- Job: carry 5.2 W from a controller chip into the aluminium heat sink above it, losing no more than 3 K on the way.
- Below: the chip's flat metal lid, 21 mm square.
- Above: the sink's flat underside, which overhangs the lid on every side.
- Four springs press the sink down with 26 N in total, centred on the lid.
- The gap may be at most 0.5 mm, because the sink's height is limited.
- It goes on the sink first and must stay there while the sink is turned over and fitted.
- Surrounding air reaches 55 °C and the lid about 100 °C, for seven years. Nothing may run out onto the board.
- The sink must lift off again for repairs.
- Quantity: 100,000 a year.

Grease would meet the 3 K limit, but it can creep out over seven years and won't stay put on a sink that is turned over. A soft sheet of ceramic-filled silicone does both jobs: its own tack holds it to the sink, and it peels off for repair.

At 3 W/mK, a 20 mm square 0.25 mm thick loses 5.2 × 0.00025 / (3 × 0.0004) = 1.1 K, which leaves 1.9 K for the contact at its two faces. A 1 mm sheet would lose 4.3 K and overfill the gap.

The 20 mm side leaves 0.5 mm of lid showing all round, so a pad placed slightly off still lies wholly on metal. The 26 N spreads over 400 mm² as 0.065 MPa, enough to bed the soft sheet against both faces.

It is die-cut from sheet, and its corners have a 1 mm radius to suit the bent steel rule.

The part in FreeCAD (millimetres):

```python
"""Thermal pad."""

import FreeCAD as App
import Part
from FreeCAD import Vector

PAD_W, PAD_T, PAD_R = 20, 0.25, 1
length = PAD_W
width = PAD_W
radius = PAD_R
thickness = PAD_T

pad = Part.makeBox(length, width, thickness, Vector(-length / 2, -width / 2, 0))
vertical_edges = [
    e for e in pad.Edges
    if abs(e.Vertexes[0].Z - e.Vertexes[1].Z) > thickness / 2
]
result = pad.makeFillet(radius, vertical_edges)

Part.show(result)
```
